One axle carries the upper idler wheels of both tracks on a stair climber, and moves to tension the belts. All positions are from the machine's middle, the same on both sides.

- Inner plates from 121 to 127 mm and outer plates from 162 to 168 mm have slots 12.3 mm wide, in which the axle travels 11 mm.
- Each idler is centred at 144.5 mm on bearings of 12 mm bore. Its rim radius is 46.5 mm.
- Outside each outer plate is a block with a pocket 13.5 mm deep. An M6 tension screw in it pulls on the axle at 175.5 mm, square to it.
- Each belt pulls its idler with 630 N.
- The rims should lean less than 0.3 mm under that pull, or the belts wander.
- The axle must not drift sideways. It works in damp.
- 200 a year.

Stiffness decides this axle. The belt pulls at 144.5 mm and the screws hold at 175.5 mm, so everything between the idlers bends under 630 N x 31 mm = 19.5 N m. A plain 12 mm bar would let the rims lean 0.6 mm. I keep 12 mm where bearings and slots require it and leave 20 mm between the inner plates, which brings the lean down to 0.17 mm. The stress in the 12 mm part is 115 MPa, modest for 42CrMo4.

The steps at 120.7 mm also locate the axle, with 0.3 mm of play to each plate, so it needs no clips.

It is turned from 20 mm bright bar, 362 mm long, each end on a centre. An M6 thread crosses each end at 175.5 mm for the tension screw. Zinc plating deals with the damp.

The part in FreeCAD (millimetres):

```python
"""Idler axle."""

import FreeCAD as App
import Part
from FreeCAD import Vector

SIDES = (1, -1)
LEAD_IN = 0.5
PLATE = 6
INNER_X, BAY = 121, 35
BAY_X = INNER_X + PLATE
OUTER_X = BAY_X + BAY
SIDE_X = OUTER_X + PLATE
AXLE_D = 12
AXLE_MIDDLE_D, AXLE_SHOULDER_X = 20, INNER_X - 0.3
BLOCK_SLOT_DEPTH = 13.5
BLOCK_SCREW_Z = 7.5
SCREW_D = 6
Y = Vector(0, 1, 0)


def lathed(d, half_length, edge=LEAD_IN):
    """A turned cylinder, centred on the origin along Z; its end corners are chamfered."""
    rod = Part.makeCylinder(d / 2, 2 * half_length, Vector(0, 0, -half_length))
    return rod.makeChamfer(edge, [e for e in rod.Edges if isinstance(e.Curve, Part.Circle)])


IDLER_AXLE_X = SIDE_X + BLOCK_SLOT_DEPTH - 0.5


def idler_axle_holes():
    # 1 mm of overrun at both ends
    return [
        Part.makeCylinder(SCREW_D / 2, AXLE_D + 2, Vector(0, AXLE_D / 2 + 1, s * (SIDE_X + BLOCK_SCREW_Z)), -Y)
        for s in SIDES
    ]


def idler_axle_blank():
    middle = lathed(AXLE_MIDDLE_D, AXLE_SHOULDER_X)
    return middle.fuse(lathed(AXLE_D, IDLER_AXLE_X)).removeSplitter()


result = idler_axle_blank().cut(idler_axle_holes())
Part.show(result)
```
